Inside the fixed base of a slewing robot, three M12 x 1 inductive switches look straight up at a steel flag that turns with the column. Each needs its own support, standing on a steel floor plate. The switch axis is 140 mm from the slew axis, and the face that its lock nut seats on is 229 mm above the plate. The two closest switches are only 20 degrees apart on that circle. A plug and lead leave each switch downward. The load is just the 25 g switch and the tug of its lead, and 600 supports are needed a year.

The tight spot is between neighbours 20 degrees apart. The stand's top reaches 17 mm inward of the switch, to a radius of 123 mm, where two stands would touch at a width of 43 mm. It is therefore 40 mm wide.

One strip of 5 mm S235 is laser-cut and folded twice into a C: a 35 mm foot, an upright and a 42 mm top. The upright lies on the outer side, its inner face 20 mm from the switch axis, so the plug and lead hang free inside the C. The top is tapped M12 x 1, five turns deep; the switch screws in to its height and a thin nut locks it. The foot has a 12 mm hole in line with the thread. The stand is welded to the floor plate.

CAD program (OpenSCAD, mm):

```openscad
// Switch stand. The origin is on the switch's axis, in the face that the lock nut seats on; the floor plate lies at z = -229, and +x points away from the slew axis.

$fn = 96;

STAND_H = 229;
STAND_W = 40;
STAND_T = 5;
STAND_FOOT = 35;
SWITCH_D = 12;
TAB_HOLE = 25;
TOP_END = -17;

w = STAND_W;
t = STAND_T;
r = t;  // inside radius of the bends
eps = 0.01;

// A rectangle between two corners, with its right-hand corners rounded.
module round_right(low, high, r) {
    hull() {
        translate(low) square([high.x - r - low.x, high.y - low.y]);
        for (y = [low.y + r, high.y - r])
            translate([high.x - r, y]) circle(r);
    }
}

// The section of the folded sheet, with z drawn along y.
module section() {
    difference() {
        round_right([TOP_END, -STAND_H], [TAB_HOLE, 0], r + t);
        round_right([TOP_END - eps, t - STAND_H], [TAB_HOLE - t, -t], r);
        // the foot ends short of the top
        translate([TOP_END - eps, -STAND_H - eps])
            square([TAB_HOLE - STAND_FOOT - TOP_END + eps, t + 2 * eps]);
    }
}

difference() {
    rotate([90, 0, 0]) linear_extrude(w, center = true) section();
    // through both: M12 x 1 in the top, plain in the foot
    translate([0, 0, -STAND_H - eps]) cylinder(d = SWITCH_D, h = STAND_H + 2 * eps);
}
```
